Four swinging hooks fence the ends of a slab that hangs under suction cups, 120 a year, in wet quartz dust. From the hook's pivot, a 16 mm pin in a bush 20 mm outside and 25 mm long between lugs 27 mm apart, the slab's end lies 40 mm outward and its top 205 mm below, with slabs up to 50 mm thick; a fixed plate lies 58 mm above and reaches 60 mm outward, and with the hook open a drive lever's flat foot sits 10 mm above the pivot, 28 to 54 mm outward. In 70 degrees of swing, driven with at most 32 N m, the finger must go from clear above the slab's top to level beneath it, at least 50 mm in, with a rubber pad 55 by 25 by 10 mm on it.

The shape follows from the two end positions. Open, the hook runs level outward, bends down twice and ends 56 mm above the slab's top. After 70 degrees the last leg lies level and reaches 80 mm under the slab, its pad 24 mm below the thickest one. The shank then stands 38 mm off the slab's end.

It is one laser-cut piece of 25 mm S235. The thickness fills the bush's length and leaves 1 mm to each lug. The arm is 32 mm wide, and 32 N m bend it with only 8 MPa, so it is stiff rather than stressed.

The boss has a 24 mm radius, which leaves 14 mm round the bush. The arm's upper edge lies 42 mm above the pivot, 16 mm under the fixed plate, and its straight lower edge takes the lever. The 20 mm hole is reamed after the lever is welded on, because the heat would spoil the fit.

The model, in build123d:

```python
"""Hook, drawn open: from the pivot x points outward and y up; z lies along the pin."""

from build123d import *

HOOK_T = 25
HOOK_W = 32
HOOK_BOSS = 24
HOOK_LINE = ((0, 26), (203, 26), (318, -18), (272, -143))
HOOK_BUSH_D = 20


def outline(*points):
    with BuildSketch() as sketch:
        with BuildLine():
            Polyline(*points, close=True)
        make_face()
    return sketch.sketch if sketch.face().normal_at().Z > 0 else Sketch([-sketch.face()])


def hook_edge(side):
    """The hook's middle line set off to one side, with mitred corners."""
    ways = [(Vector(b) - Vector(a)).normalized() for a, b in zip(HOOK_LINE, HOOK_LINE[1:])]
    normals = [Vector(-w.Y, w.X) for w in (ways[0], *ways, ways[-1])]
    return [Vector(p) + (m + n) * (side * HOOK_W / 2 / (1 + m.dot(n))) for p, m, n in zip(HOOK_LINE, normals, normals[1:])]


upper = hook_edge(1)
with BuildPart() as part:
    with BuildSketch():
        add(outline((-HOOK_BOSS, 0), (-HOOK_BOSS, upper[0].Y - 16), (-8, upper[0].Y), *upper[1:], *hook_edge(-1)[::-1], (0, 0)))
        Circle(HOOK_BOSS)
    extrude(amount=HOOK_T / 2, both=True)
    Hole(HOOK_BUSH_D / 2)

result = part.part
```
